Inside a robot's joint a roller bearing sits on an aluminium hub, and something must clamp its inner ring against the hub's shoulder. Take z = 0 at the hub's end.

- Hub: 60 mm diameter, with an external thread of 0.75 mm pitch from z = 0 to 4.2.
- Bearing: the inner ring's face is at z = 3, between 60 and 73.7 mm diameter. The outer ring, which must not be touched, starts at 74.7 mm.
- A steel disc of 64 mm diameter lies against the hub's end and fills the space below z = 0.

The clamp should reach about 6 kN, which takes some 60 N m of tightening. The joint is greased and warms in use; the part will be locked with adhesive. Tools reach it only along the axis, before the disc is fitted. Two go into each arm, so 400 a year.

Only 3 mm is free between bearing and disc. I make a flat ring nut 2.7 mm thick, which leaves 0.3 mm before the disc and gives about three and a half turns of M60×0.75. Its outside is 69 mm, so it bears on the inner ring alone and stays 2.85 mm away from the outer one all round.

There is no room for a hexagon or for side slots, so four 2 mm holes on a 64.5 mm circle take a pin spanner from the end. At 60 N m each pin pushes with 60 / (4 × 0.03225) = 465 N. Over 2 × 2.7 mm that is 86 MPa, which C45 steel takes without marking. The holes keep 1.25 mm of metal on either side.

It is turned and drilled. The outer edges get 0.3 mm chamfers. With adhesive as the lock, it needs no tab or grub screw.

CAD program (build123d, mm):

```python
"""Large ring nut."""

import math
from dataclasses import dataclass
from build123d import *

WASHERS = {3: (3.2, 6, 0.5), 4: (4.3, 9, 0.8), 5: (5.3, 10, 1)}  # ISO 7089, and ISO 7092 for M3; 300 HV: bore, outside, thickness
ARM_CABLE = 4.5
BEARING_SEAT = 3
RING_PILOT = 1
HUB_PROUD = 7
RING_NUT_T = 2.7
RING_NUT_WALL = 4.5
SPANNER_HOLE = 2
PILOT_T = 5
FOIL_T = 0.2
GEAR_WALL = 9.5
SHIELD_T = 1
SPIGOT = 1
BRAKE_FLANGE = 2
STANDOFF = 6
BOARD_T = 1.6
RING_GAP = 0.5
ENCODER_T = 2


@dataclass(frozen=True)
class Drive:
    """One size of joint drive. z = 0 is the back of its flange, and the output looks toward +z."""
    name: str
    frame: int  # size of the strain wave gear
    torque: tuple  # rated, peak, N m; at 70 % efficiency the motor gives 98 N m for good
    bearing: tuple  # crossed roller bearing: bore, outside, width, rollers' circle, roller
    flange: tuple  # outside, bolt circle, screws to the link
    spline: tuple  # circular spline and stator: outside; width, bolt circle, screws, thread, screw length
    cup: tuple  # flexspline: length, boss, boss thickness, bore, bolt circle, screws, thread, screw length
    motor: tuple  # stack, end winding, stator bore, rotor bore, N m, bare rim, sleeve of its three leads
    rotor_bearing: tuple  # bore, outside, width
    rear_bearing: tuple  # the same, of the one in the end shield
    tube_bearing: tuple  # number, bore, outside, width
    tube_bore: float
    cable: float  # the harness that runs through it
    plug: tuple  # wave generator's screws: circle, thread, length
    shaft_rear: float
    hub: tuple  # seal seat, pilot, bolt circle, link's thread, its screw length, link's web, disc's thread, its screw length
    disc: tuple  # outside, thickness, centre, spoke width, radius that the slots reach, slot; under 350 MPa at peak torque
    brake: tuple  # coil body, length, N m: it holds the rated load, slips under the joint's peak, and gives to a person's push
    board: tuple  # outside, circle free of parts, standoffs' circle, bore, place of the motor's plug
    torque_board: tuple  # outside, bore
    grams: tuple  # bearing, gear set, stator, rotor, brake

    body = property(lambda s: s.spline[0] + 9)
    seat = property(lambda s: s.flange[0] + 1.5)  # the link's room round the flange
    brake_pcd = property(lambda s: s.spline[0] + 4.3)
    teeth = property(lambda s: s.frame * 2.54)
    tube = property(lambda s: s.tube_bearing[1])
    front = property(lambda s: BEARING_SEAT + s.bearing[2])
    rim = property(lambda s: s.front - RING_PILOT)  # where housing and bearing ring meet
    face = property(lambda s: s.front + HUB_PROUD)
    head = property(lambda s: s.face + PILOT_T)
    cup_z = property(lambda s: -s.disc[1])  # the torque disc lies on the hub's end, at z = 0
    boss_z = property(lambda s: s.cup_z - FOIL_T)
    spline_z = property(lambda s: s.boss_z - s.cup[0])
    bearing_z = property(lambda s: s.spline_z - 1 - s.rotor_bearing[2])
    wall_z = property(lambda s: s.spline_z - GEAR_WALL)
    stack_z = property(lambda s: s.wall_z - 1.5 - s.motor[1] - s.motor[0])
    rear = property(lambda s: s.stack_z - s.motor[1] - 2.5)
    shield_z = property(lambda s: s.rear - SHIELD_T)
    tail_z = property(lambda s: s.shield_z + SPIGOT + 0.2)  # of the rear bearing
    lining_z = property(lambda s: s.shield_z - BRAKE_FLANGE)
    brake_z = property(lambda s: s.shield_z - s.brake[1])
    seal_z = property(lambda s: s.brake_z + s.tube_bearing[3] + 0.5)
    board_z = property(lambda s: s.brake_z - STANDOFF)
    tube_z = property(lambda s: s.brake_z - 2 * RING_GAP - ENCODER_T)
    back_z = property(lambda s: s.board_z - BOARD_T)
    bore_depth = property(lambda s: s.face - s.cup_z - s.hub[7])  # of the disc screws' counterbores
    screw_seat = property(lambda s: s.hub[2] + WASHERS[s.hub[3]][1] + 1)  # milled on the back of a cast web
    dowel_r = property(lambda s: s.hub[0] / 2 - 2.8)
    lead_r = property(lambda s: (s.cup[3] + s.hub[1]) / 4)
    notch_y = property(lambda s: s.brake[0] / 2 - 5.5)  # where the leads' way through shield and brake begins


LARGE = Drive("Large", 25, (85, 157), (60, 90, 13, 74.2, 4.9), (106, 100, 12), (85, 10, 75, 12, 4, 16), (31.8, 40, 5, 20, 30, 8, 4, 10), (13, 5.5, 63, 51, 1.4, 2.2, 4.3),
              (40, 52, 7), (35, 44, 5), (6803, 17, 26, 5), 14, ARM_CABLE, (29, 3, 10), 32, (68, 36, 52, 5, 16, 6, 4, 20), (64, 4, 37, 10, 28.3, 4), (82, 12, 1.2),
              (70, 19, 60, 12, 15.5), (33, 20.4), (300, 420, 332, 113, 255))


def polar(r, angle):
    return r * math.cos(math.radians(angle)), r * math.sin(math.radians(angle))


def circle(pcd, count, start=0):
    return [polar(pcd / 2, start + 360 * k / count) for k in range(count)]


def rod(d, z0, z1, at=(0, 0)):
    return Solid.make_cylinder(d / 2, abs(z1 - z0), Plane((*at, min(z0, z1))))


def holes(d, z0, z1, spots):
    return [rod(d, z0, z1, at) for at in spots]


def corners(points):
    """A closed outline as (start, middle of an arc or None, end). A point's third value is a chamfer, or a radius if negative."""
    runs = []
    for k, point in enumerate(points):
        here, size = Vector(point[:2]), point[2] if len(point) > 2 else 0
        back, on = ((Vector(points[(k + step) % len(points)][:2]) - here).normalized() for step in (-1, 1))
        half = math.radians(back.get_angle(on)) / 2
        reach = size if size >= 0 else -size / math.tan(half)
        middle = here + (back + on).normalized() * (-size / math.sin(half) + size) if size < 0 else None
        runs.append((here + back * reach, middle, here + on * reach))
    lines = [(run[2], None, after[0]) for run, after in zip(runs, runs[1:] + runs[:1])]
    return [piece for pair in zip(runs, lines) for piece in pair if (piece[2] - piece[0]).length > 1e-6]


def outline(points):
    return Face(Wire([Edge.make_line(a, b) if middle is None else Edge.make_three_point_arc(a, middle, b) for a, middle, b in corners(points)]))


def section(points):
    """A half section of radius and z, ready to revolve."""
    return Plane.XZ * outline(points)


def cut(*tools):
    add([tool for group in tools for tool in (group if isinstance(group, list) else [group])], mode=Mode.SUBTRACT)


def spanner_spots(s):
    return circle(s.bearing[0] + RING_NUT_WALL, 4)


def nut_section(s, tooth=0):
    """tooth: what is left in the bore for the thread."""
    bore, r, back = s.bearing[0] / 2 - tooth, s.bearing[0] / 2 + RING_NUT_WALL, BEARING_SEAT - RING_NUT_T
    return [(bore, back, tooth), (r, back, 0.3), (r, BEARING_SEAT, 0.3), (bore, BEARING_SEAT, tooth)]


s = LARGE

with BuildPart() as nut:
    revolve(section(nut_section(s)), Axis.Z)
    cut(holes(SPANNER_HOLE, 0, BEARING_SEAT, spanner_spots(s)))

result = nut.part
```
